- Job: second leg on the left of a toy spider. It reaches out to the side and gives much of the forward push.
- Positions in mm from the hip ball's centre: y outward along the driving lever, x forward, z up.
- Toe middle at (28, 67, −12), reached over a high, spider-like knee.
- Fits a tapered square peg on the lever: 5.4 wide at y 3.7, 4.4 at y 10, with a barb on its underside (2.8 wide, 0.8 high, catch at y 6.4).
- Neighbouring legs have their roots 12 to either side and move the opposite way.
- Moves 6.5 degrees each way, in swing and in lift, 2.6 times a second.
- Must survive 70 N along y and 10 N upward at the toe, and carry its part of a 108 g toy.
- Wanted: 100,000 a year, pushed on by hand once the body is closed.

Reach is what makes this leg useful: at 67 mm out, 6.5 degrees each way moves the toe 2 × 67 × sin 6.5° = 15 mm. The same reach makes it a long springboard, so stiffness matters. TPU of 72 Shore D, at about 600 MPa, holds the sag of the toy to an estimated 1.6 mm and still yields to a child's hand.

The limb is about 9.6 mm thick at the thigh and slims to about 7.5 mm at the toe, where the bending moment is small. Near the hip it stays within 9 mm, because the next roots are only 12 mm away and swing against it.

It is injection moulded and open from below. A long groove keeps the wall even along the leg and cannot be seen from above. The root is left whole around a square socket that grips the peg by 0.06 mm. A small window in the underside lets the barb spring in, so assembly is a single push.

The part in CadQuery (millimetres):

```python
"""Left leg 2."""

import math
import cadquery as cq

DRAFT = 0.6  # ribs, bosses and pockets
HIP_Z = 18.5  # the plane of hips and cranks, and the seam of the thorax
HIP_Y, HIP_PITCH, FRONT_HIP_X = 16, 12, 20
HIPS_X = [FRONT_HIP_X - k * HIP_PITCH for k in range(4)]
LEG_ROOT, COXA_END, COXA_R = 3.7, 11, 4.3  # along the hip lever from its ball
LEGS = (
    ((25.5, 32, 24, 4.5), (39, 40, 39, 4.8), (56, 46, 34.5, 4.7), (69, 44.5, 21.5, 4.2), (82, 42, 11, 3.9), (90.5, 40, 8.7, 4)),
    ((11.5, 32, 22.5, 4.5), (17.5, 42, 39.5, 4.8), (28, 54, 43, 4.4), (35.5, 66.5, 26.5, 4.3), (40.5, 75, 12, 3.8), (43.5, 79.5, 3.7, 3.7)),
    ((-6.5, 32.5, 23, 4.5), (-15, 47, 42.5, 4.7), (-30, 56.5, 35.5, 4.6), (-42, 66.5, 23, 4.2), (-51, 72, 12.5, 3.8), (-56.5, 75, 8.4, 3.6)),
    ((-22, 32, 23, 4.5), (-38, 35.5, 47, 4.9), (-58.5, 40, 40.5, 5), (-74, 43.5, 23.5, 4.5), (-86.5, 47, 8, 4), (-96.5, 50, 3.8, 3.8)),
)
JOINT_WAIST, JOINT_CREASE = (0.15, 3.5), (0.11, 1.3)  # at each joint a limb narrows by this share, over this length
LIMB_SECTIONS = 96
HAIR_HIGH, HAIR_LONG, HAIR_RIDGES = 0.5, 6.5, 7
LIMB_CORE = (0.61, 0.67)  # groove under each limb, as a share of its half width and half height, at the root and at the toe
PLAY = 0.15
CRANK_PIN_Y = 6.4
THROWS, GUIDE_SKEWS, CRANK_TURN = (0.8, 1.1, 1.1, 0.8), (42, 0, 0, -35), 20
LEVER_ARM = HIP_Y - CRANK_PIN_Y
PEG, PEG_CORNERS, PEG_LONG, PEG_LEAD = (5.4, 4.4), (1.5, 0.8), 6.3, 0.6  # side and corner radius at root and tip
PEG_BARB, PEG_BARB_Y = (2.8, 0.8), (6.4, 8.1)  # width and height; from its catch to the foot of its ramp
SOCKET_GRIP, SOCKET_POCKET = 0.06, 0.25
LEG_GROOVE = PEG_LONG + 2.4


def tan(degrees):
    return math.tan(math.radians(degrees))


def polar(r, degrees):
    return r * math.cos(math.radians(degrees)), r * math.sin(math.radians(degrees))


def span(xs, x):
    """The number of the span of rising values xs that x lies in."""
    return min(max(sum(v <= x for v in xs) - 1, 0), len(xs) - 2)


def lengths(points):
    """The length of a polyline up to each of its points."""
    run = [0]
    for a, b in zip(points, points[1:]):
        run.append(run[-1] + math.dist(a, b))
    return run


def through(points):
    """A smooth function through (x, value) points that never overshoots them."""
    xs, vs = zip(*points)
    rates = [(vs[k + 1] - vs[k]) / (xs[k + 1] - xs[k]) for k in range(len(xs) - 1)]
    slopes = [rates[0], *(2 * p * q / (p + q) if p * q > 0 else 0 for p, q in zip(rates, rates[1:])), rates[-1]]

    def value(x):
        k = span(xs, x)
        h = xs[k + 1] - xs[k]
        t = min(max((x - xs[k]) / h, 0), 1)
        return (1 + 2 * t) * (1 - t) ** 2 * vs[k] + t * (1 - t) ** 2 * h * slopes[k] + t * t * (3 - 2 * t) * vs[k + 1] + t * t * (t - 1) * h * slopes[k + 1]
    return value


def evenly(points, count):
    """count + 1 points at even steps along a polyline of tuples."""
    run = lengths(points)
    out = []
    for k in range(count + 1):
        s = run[-1] * k / count
        i = span(run, s)
        t = (s - run[i]) / (run[i + 1] - run[i])
        out.append(tuple(a + (b - a) * t for a, b in zip(points[i], points[i + 1])))
    return out


def tuft(k, along, long):
    """0 to 1: every second point of a section rises and falls along the surface, out of step with its neighbours."""
    return k % 2 * (0.5 + 0.5 * math.sin(2 * math.pi * along / long + 1.2 * k * k))


def crank_turn(pair):
    return CRANK_TURN + 180 * (pair % 2)


def slot_way(pair):
    out, ahead = polar(1, GUIDE_SKEWS[pair])
    return cq.Vector(ahead, out, 0)


def hip_place(pair):
    """A hip lever and its leg: the origin is the ball, +Y runs outward along the lever, and Z along its guide pins."""
    ahead, down = polar(THROWS[pair], crank_turn(pair))
    out = cq.Vector(-ahead, LEVER_ARM, down)
    up = slot_way(pair).cross(cq.Vector(0, 0, 1)).cross(out)
    return cq.Plane(origin=(HIPS_X[pair], HIP_Y, HIP_Z), xDir=out.cross(up), normal=up)


def limb_line(joints):
    """Close points along the middle of a limb, bends rounded: x, y, z, radius, and the distance from the nearest joint."""
    points, corners = [cq.Vector(*joints[0][:3])], [cq.Vector(*j[:3]) for j in joints]
    for a, b, c in zip(corners, corners[1:], corners[2:]):
        p = b + (a - b).normalized() * min(5, 0.9 * (b - points[-1]).Length)
        q = b + (c - b).normalized() * min(6, 0.55 * (c - b).Length)
        points += [p * (1 - t) ** 2 + b * (2 * t * (1 - t)) + q * (t * t) for t in (k / 16 for k in range(17))]
    line = evenly([p.toTuple() for p in (*points, corners[-1])], 500)
    step = math.dist(line[0], line[1])
    at = [min(range(len(line)), key=lambda k: math.dist(line[k], j[:3])) for j in joints]
    radius = through([(at[0], joints[0][3]), (at[1], joints[1][3]), *(((a + b) / 2, j[3]) for a, b, j in zip(at[1:], at[2:], joints[2:]))])
    aways = [min(abs(k - j) for j in at[2:-1]) * step for k in range(len(line))]
    return [(*p, radius(k) * narrowed(away, JOINT_WAIST), away) for k, (p, away) in enumerate(zip(line, aways))]


def narrowed(away, how):
    return 1 - how[0] * math.exp(-(away / how[1]) ** 2)


def limb_sections(joints):
    """Upright sections across a limb's plan, so that nothing overhangs: middle, direction across, half width, half height, length so far."""
    line = limb_line(joints)
    run = lengths([p[:2] for p in line])

    def outline(s):
        balls = [(p[2], math.sqrt(p[3] ** 2 - (s - u) ** 2)) for p, u in zip(line, run) if abs(s - u) < p[3]]
        return s, min(z - r for z, r in balls), max(z + r for z, r in balls), max(r for _, r in balls)
    fine = [outline(s)[:2] for s in ((run[-1] + 0.985 * line[-1][3]) * k / 400 for k in range(401))]
    out = []
    for s, _ in evenly(fine, LIMB_SECTIONS):
        _, bottom, top, half = outline(s)
        k = span(run, s)
        way = cq.Vector(line[k + 1][0] - line[k][0], line[k + 1][1] - line[k][1], 0).normalized()
        middle, crease = cq.Vector(line[k][0], line[k][1], (top + bottom) / 2) + way * (s - run[k]), narrowed(line[k][4], JOINT_CREASE)
        out.append((middle, cq.Vector(way.y, -way.x, 0), half * crease, (top - bottom) / 2 * crease, out[-1][4] + (middle - out[-1][0]).Length if out else 0))
    return out


def limb(sections):
    """The outside of a limb: a hairy back and a smooth underside."""
    wires, steps = [], 2 * HAIR_RIDGES
    back, underside = [-22.5, *(180 * k / steps for k in range(steps + 1)), 202.5], [202.5 + 22.5 * k for k in range(7)]
    for middle, across, half, high, along in sections:
        hairy = min(max((along - 3) / 4, 0), 1, max((sections[-1][4] - along - 10) / 3, 0))  # root and toe are smooth
        edges = []
        for turns in (back, underside):
            points, ways = [], []
            for k, (c, s) in enumerate((polar(1, turn) for turn in turns), 3):
                hair = HAIR_HIGH * hairy * high / half * (tuft(k, along, HAIR_LONG) - 0.3) * min(2 * s, 1) if s > 0 else 0
                points.append(middle + across * (half * c) + cq.Vector(0, 0, high * s + hair))
                ways.append(across * (-half * s) + cq.Vector(0, 0, high * c))
            edges.append(cq.Edge.makeSpline(points, tangents=[ways[0], ways[-1]], parameters=[math.radians(t) for t in turns], scale=False))
        wires.append(cq.Wire.assembleEdges(edges))
    return cq.Solid.makeLoft(wires)


def groove_sections(sections, start, toe):
    """The numbers of the sections that a limb's groove runs through, from a length start to the middle of the toe."""
    first, *between, last = (k for k, section in enumerate(sections) if start < section[4] < sections[-1][4] - 0.8 * toe)
    return [first, *between[2:-1:3], last]


def core_share(sections, along):
    return LIMB_CORE[0] + (LIMB_CORE[1] - LIMB_CORE[0]) * along / sections[-1][4]


def limb_groove(sections, start, toe):
    """The groove that cores a limb out from below."""
    wires, ks = [], groove_sections(sections, start, toe)
    for k in ks:
        middle, across, half, high, along = sections[k]
        share = core_share(sections, along)
        up = cq.Vector(0, 0, 1) + cq.Vector(-across.y, across.x, 0) * (tan(DRAFT) * ((k == ks[0]) - (k == ks[-1])))  # the ends lean in
        arch = [(u * share * half, v * high) for u, v in ((1.1, -1.3), (1.03, -0.6), (0.92, 0.05), (0.6, 0.8 * share))]
        points = [middle + across * u + up * v for u, v in (*arch, (0, share * high), *((-u, v) for u, v in arch[::-1]))]
        wires.append(cq.Wire.assembleEdges([
            cq.Edge.makeSpline(points, parameters=[0, 1.4, 2.8, 3.8, 4.5, 5.2, 6.2, 7.6, 9]),
            cq.Edge.makeLine(points[-1], points[0]),
        ]))
    return cq.Solid.makeLoft(wires, True)


def leg_joints(pair):
    """A left limb's rows, seen from its root."""
    place = hip_place(pair)
    local = [(*place.toLocalCoords(cq.Vector(*r[:3])).toTuple(), r[3]) for r in LEGS[pair]]
    return ((0, LEG_ROOT, 0, COXA_R), (0, COXA_END, 0, COXA_R + 0.1), *local)


def peg_half(y):
    return (PEG[0] + (PEG[1] - PEG[0]) * (y - LEG_ROOT) / PEG_LONG) / 2


def rounded_square(y, h, r):
    wire = cq.Wire.makePolygon([cq.Vector(*p) for p in ((-h, y, -h), (h, y, -h), (h, y, h), (-h, y, h))], close=True)
    return wire.fillet2D(r, wire.Vertices())


def peg(play=0, back=0, beyond=0):
    """The square, tapered peg of a hip lever, along +Y, with a lead-in at its tip."""
    def square(y, less=0):
        return rounded_square(y, peg_half(y) + play / 2 - less, PEG_CORNERS[0] + (PEG_CORNERS[1] - PEG_CORNERS[0]) * min((y - LEG_ROOT) / PEG_LONG, 1))
    end = LEG_ROOT + PEG_LONG + beyond
    return cq.Solid.makeLoft([square(LEG_ROOT - back), square(end - PEG_LEAD), square(end, PEG_LEAD * 0.7)], True)


def barb_window():
    """Under a leg's root, for the barb of its peg."""
    y0, y1 = PEG_BARB_Y[0] - 0.02, PEG_BARB_Y[1] + PLAY
    wide, long, deep = PEG_BARB[0] + 2 * PLAY, y1 - y0, 2 * COXA_R - 1
    flare = 2 * deep * tan(DRAFT)
    return (
        cq.Workplane("XY", origin=(0, (y0 + y1) / 2, -1))
        .rect(wide, long)
        .workplane(offset=-deep)
        .rect(wide + flare, long + flare)
        .loft(ruled=True)
    )


def left_leg(pair):
    joints = leg_joints(pair)
    sections = limb_sections(joints)
    return (
        cq.Workplane(obj=limb(sections))
        .cut(cq.Workplane(obj=limb_groove(sections, LEG_GROOVE, joints[-1][3])))
        .cut(cq.Workplane(obj=peg(-SOCKET_GRIP, 1, SOCKET_POCKET)))  # socket
        .cut(barb_window())
    )


result = left_leg(1)
```
